- End fitting between a drain grab's rubber neck hose and its quick-coupling plug.
- Datum: the face that the plug's seal sits on, z = 0, plug side positive.
- Plug: G1/4 female thread 10.5 mm deep, tightened to 15 N m on a bonded washer, 14 x 18.7 x 1.5 mm.
- Hose: braided rubber, 6 mm bore, 14 mm outside.
- Clamp: a crimped sleeve 24 mm long. Its collar, 2.5 mm long, closes to 9.2 mm next to the spanner faces and needs something to lock behind; the rest closes on the hose to 12.8 mm.
- A spanner must hold the fitting while the plug is turned.
- Air at 8 bar, 12 on test; some pull and bending from the hose.
- Dragged through sewage. 300 a year.

The fitting needs spanner faces, a thread and a tail on one axis, so it is turned from 316 hexagon bar, 22 mm across flats, and passivated. The flats span more than the 18.7 mm washer, which gives the seal a full face.

The G1/4 stud is 10 mm long. With the 1.5 mm washer it enters the plug by 8.5 mm and can't bottom in 10.5 mm. A relief behind the thread lets the faces close.

The tail is 22 mm long. Next to the hexagon is a 9.2 mm neck, 2.6 mm long, for the sleeve's collar, then a 10.6 mm rib that it locks behind. The rest is 6.4 mm across, a little over the hose's bore, with four grooves of 5.8 mm for the rubber to press into. A 4 mm airway runs right through and leaves 0.9 mm of wall under the grooves.

CAD program (CadQuery, mm):

```python
"""Hose insert."""

import math
import cadquery as cq

EDGE = 0.3  # on the diameter: the hexagon's chamfers start so far inside the flats and run so far past the corners
LEAD_IN = 0.5  # off the radius at the tail's tip, over three times that length
G14_D, G14_PITCH = 13.157, 1.337
AIRWAY_D = 4
STUD_L, RELIEF_D, RELIEF_L = 10, 11.2, 2.2
HEX_AF, HEX_L = 22, 7
LOCK_D, LOCK_L, RIB_D, RIB_L = 9.2, 2.6, 10.6, 1.5  # the sleeve's collar is crimped in behind the rib
BARB_D, BARB_END = 6.4, 22
BARB_GROOVE_D, BARB_GROOVE_W, BARB_PITCH, BARB_FIRST, BARB_COUNT = 5.8, 2, 3.5, 6.5, 4


def half_section(points):
    """The half section of a turned piece, from points (diameter, z)."""
    return cq.Workplane("XZ").polyline([(d / 2, z) for d, z in points]).close()


def across_corners(af):
    return af / math.cos(math.radians(30))


def groove(d, outside, z, w):
    """The half section of a groove that begins at z."""
    return half_section([(d, z), (outside, z), (outside, z + w), (d, z + w)])


def hexagon_chamfers(af, z0, z1):
    """Points of a half section that take the corners off a hexagon at 30 degrees, from z0 up to z1."""
    corner = across_corners(af) + EDGE
    drop = (corner - af + EDGE) / 2 * math.tan(math.radians(30))
    return [(af - EDGE, z0), (corner, z0 + drop), (corner, z1 - drop), (af - EDGE, z1)]


thread_d = G14_D
pitch = G14_PITCH
length = STUD_L
relief_d = RELIEF_D
relief_l = RELIEF_L

end, rib = -HEX_L - BARB_END, -HEX_L - LOCK_L
fitting = half_section([(0, end), (BARB_D - 2 * LEAD_IN, end), (BARB_D, end + 3 * LEAD_IN), (BARB_D, rib - RIB_L), (RIB_D, rib - RIB_L), (RIB_D, rib),
                        (LOCK_D, rib), (LOCK_D, -HEX_L), *hexagon_chamfers(HEX_AF, -HEX_L, 0), (relief_d, 0), (relief_d, relief_l),
                        (thread_d, relief_l), (thread_d, length - 0.7 * pitch), (thread_d - 1.4 * pitch, length), (0, length)]).revolve(360, (0, 0, 0), (0, 1, 0))
hexagon = cq.Workplane("XY").workplane(offset=end).polygon(6, across_corners(HEX_AF)).extrude(length - end)
fitting = fitting.intersect(hexagon)
for k in range(BARB_COUNT):
    barb_groove = groove(BARB_GROOVE_D, RIB_D, -HEX_L - BARB_FIRST - k * BARB_PITCH - BARB_GROOVE_W, BARB_GROOVE_W)
    fitting = fitting.cut(barb_groove.revolve(360, (0, 0, 0), (0, 1, 0)))

result = fitting.faces(">Z").workplane(origin=(0, 0, length)).hole(AIRWAY_D)
```
